A robot's elbow housing has a sloping opening at its back, through which fitters reach a motor and its leads. This part closes it.

Datum: the housing's flat joint face, with y up the slope on the centreline and x across.
- Opening: circles of radius 38 at y = 16 and 50 at y = 108, joined by tangents, with two small bays of radius 10 at (±24, −14).
- Eight M5 threads at (±46, 8), (±53, 62), (±59, 116) and (±26, 162).
- Face available: y from −34 to 173; half width 52 at the lower end, 57 at y = 8, 63 at 62, 70 at 116 and 44 at the upper end.
- A gasket 0.5 thick when tight lies between.
- The housing's rounded back must run on over the part. On the centreline it stands 15 above the face at y = −13, 23 at 33, 25 at 80, 19 at 132 and 7 at 173.
- Leave the leads as much depth as possible.
- IP54; no load but the gasket's squeeze.
- 400 a year.

The outside is given: a shallow dome that carries on a curved casting. At 400 a year a sand casting in A356 gives that shape without milling the dome, and a flat core hollows it from below.

The hollow follows the opening's outline, without its two bays, and the dome at about 5 mm inside it. That keeps the wall even, and leaves the leads 20 of the 25 mm of height in the middle.

Outside the hollow the rim stays solid up to the skin, which gives the gasket a broad land. The screws would be far too long if their heads sat on the dome. Each therefore has a 10 mm counterbore down to 4.5 mm above the housing's face. With the gasket at 0.5, 4 mm of metal lies under each head, and one short screw length serves all eight places.

The joint face is milled flat, because the thin gasket can't make up for a cast surface. The dome is left as cast and painted.

The model, in CadQuery:

```python
"""Elbow cover."""

import math
import cadquery as cq

STOCK = 3  # machining stock on the housing
NOSE_X = 202
ELBOW_ROWS = [(-98, -10, 190, 70, 2.8), (-40, -30, 248, 78, 2.8), (30, -20, 257, 82, 2.8), (80, 10, 257, 82, 2.8), (108, 38, 257, 82, 2.7), (130, 60, 257, 82, 2.5),
              (150, 76, 257, 82, 2.25), (175, 88, 257, 82, 2.08), (NOSE_X + STOCK + 1, 93, 257, 82, 2)]  # x, keel, crown, half width, fullness below
ELBOW_BACK = [(-95, -10), (-92, 62), (-78, 112), (-55, 152), (-26, 189), (12, 225), (48, 249), (95, 270)]  # outline over the cover
ELBOW_SIDE = (52, 0.09, 0.08)  # the flat sides: half width at the elbow joint's axis (x = z = 0), growth along x and z
SEAM_AT, SEAM_ANGLE = (-58, 112), 50  # face of the rear cover
GASKET_T = 0.5


def polar(r, angle, x=0, y=0):
    return (x + r * math.cos(math.radians(angle)), y + r * math.sin(math.radians(angle)))


def section(x, half, low, high, mid, n_low=2):
    """A closed, full outline across x: half wide at the height mid, from low to high. n_low is 2 for an ellipse, 8 for nearly square."""
    fine = []
    for k in range(401):
        c, s = math.cos(k * math.pi / 400), math.sin(k * math.pi / 400) * (0 < k < 400)
        n, reach = (2, high - mid) if c > 0 else (n_low, low - mid)
        fine.append(cq.Vector(half * s ** (2 / n), mid + reach * abs(c) ** (2 / n), 0))
    run = [0]
    for a, b in zip(fine, fine[1:]):
        run.append(run[-1] + (b - a).Length)
    points = [fine[0]]
    for k in range(1, 20):
        s = run[-1] * k / 20
        i = max(j for j, length in enumerate(run) if length <= s)
        points.append(fine[i] + (fine[i + 1] - fine[i]) * ((s - run[i]) / (run[i + 1] - run[i])))
    points.append(fine[-1])
    sides = [cq.Edge.makeSpline([cq.Vector(x, side * p.x, p.y) for p in points],
                                tangents=[cq.Vector(0, side * way * run[-1] / 20, 0) for way in (1, -1)],
                                parameters=[float(k) for k in range(21)], scale=False) for side in (1, -1)]
    return cq.Wire.assembleEdges(sides)


def even(rows, count):
    """Rows at even steps, on curves that pass through the given rows and never overshoot them."""
    steps = [b[0] - a[0] for a, b in zip(rows, rows[1:])]
    rates = [[(v - u) / h for u, v in zip(a, b)] for a, b, h in zip(rows, rows[1:], steps)]
    slopes = [rates[0], *([2 * p * q / (p + q) if p * q > 0 else 0 for p, q in zip(a, b)] for a, b in zip(rates, rates[1:])), rates[-1]]
    out = []
    for i in range(count):
        s, k = i * sum(steps) / (count - 1), 0
        while k < len(steps) - 1 and s > steps[k]:
            s, k = s - steps[k], k + 1
        t, h = s / steps[k], steps[k]
        out.append([(1 + 2 * t) * (1 - t) ** 2 * a + t * (1 - t) ** 2 * h * p + t * t * (3 - 2 * t) * b + t * t * (t - 1) * h * q
                    for a, b, p, q in zip(rows[k], rows[k + 1], slopes[k], slopes[k + 1])])
    return out


def egg(z, a, ra, b, rb):
    """Two circles, about the points a and b, joined by their tangents."""
    way = math.degrees(math.atan2(b[1] - a[1], b[0] - a[0]))
    side = math.degrees(math.acos((ra - rb) / math.dist(a, b)))
    return (
        cq.Workplane("XY", origin=(0, 0, z))
        .moveTo(*polar(ra, way + side, *a))
        .threePointArc(polar(ra, way + 180, *a), polar(ra, way - side, *a))
        .lineTo(*polar(rb, way - side, *b))
        .threePointArc(polar(rb, way, *b), polar(rb, way + side, *b))
        .close()
        .val()
    )


def elbow_loft(rows):
    return cq.Solid.makeLoft([section(x, w, low, high, high - w, n) for x, low, high, w, n in even(rows, 21)])


def elbow_side(way):
    """All that lies outside one of the flat sides."""
    half, along, up = ELBOW_SIDE
    plane = cq.Plane((0, way * half, 0), (way, along, 0), (-along, way, -up))
    return cq.Workplane(plane).rect(1500, 1500).extrude(500)


def elbow_behind(wall=0):
    """All that lies behind the elbow's rounded back."""
    sections = []
    for y, sag in ((-90, 11), (0, 0), (90, 11)):
        line = [cq.Vector(x, y, z) + cq.Vector(1, 0, -0.6).normalized() * (sag + wall) for x, z in ELBOW_BACK]
        back = [line[-1], cq.Vector(line[-1].x, y, 320), cq.Vector(-150, y, 320), cq.Vector(-150, y, line[0].z), line[0]]
        sections.append(cq.Wire.assembleEdges([cq.Edge.makeSpline(line), *(cq.Edge.makeLine(a, b) for a, b in zip(back, back[1:]))]))
    return cq.Solid.makeLoft(sections)


# The face of the rear cover: x across the elbow, y up the slope.
u, v = polar(1, SEAM_ANGLE + 90)
seam_plane = cq.Plane((SEAM_AT[0], 0, SEAM_AT[1]), (0, -1, 0), (u, 0, v))
to_seam = cq.Location(seam_plane).inverse

HATCH = ((0, 16), 38, (0, 108), 50)
HATCH_HOLES = [(s * u, v) for u, v in ((46, 8), (53, 62), (59, 116), (26, 162)) for s in (1, -1)]
HATCH_ENDS, HATCH_SEAT = (-34, 173), 4.5
SCREW_CLEAR, SCREW_SINK = 5.5, 10  # M5
TOP = 100  # well above the cover


def hatch(z, grow=0):
    a, ra, b, rb = HATCH
    return egg(z, a, ra + grow, b, rb + grow)


elbow_skin = (
    cq.Workplane(obj=elbow_loft(ELBOW_ROWS))
    .cut(elbow_side(-1))
    .cut(elbow_side(1))
    .cut(cq.Workplane(obj=elbow_behind()))
)

# The elbow's skin beyond the joint face, between the sloping ends
low, high = HATCH_ENDS
hatch_block = (
    cq.Workplane("YZ")
    .polyline([(low + 0.05 * GASKET_T, GASKET_T), (high - 0.05 * GASKET_T, GASKET_T), (high - 0.05 * TOP, TOP), (low + 0.05 * TOP, TOP)])
    .close()
    .extrude(200, both=True)
)
cover = cq.Workplane(obj=elbow_skin.val().moved(to_seam)).intersect(hatch_block)

# Room inside, under a 5 mm wall
room = (
    cq.Workplane(obj=cq.Solid.makeLoft([hatch(0), hatch(30, -2)]))
    .cut(cq.Workplane(obj=elbow_behind(5).moved(to_seam)))
)
cover = cover.cut(room)

# Cover screws
screw_holes = cq.Workplane("XY").pushPoints(HATCH_HOLES).circle(SCREW_CLEAR / 2).extrude(HATCH_SEAT + 1)
screw_seats = cq.Workplane("XY", origin=(0, 0, HATCH_SEAT)).pushPoints(HATCH_HOLES).circle(SCREW_SINK / 2).extrude(24.2)
cover = cover.cut(screw_seats).cut(screw_holes)

result = cover
```
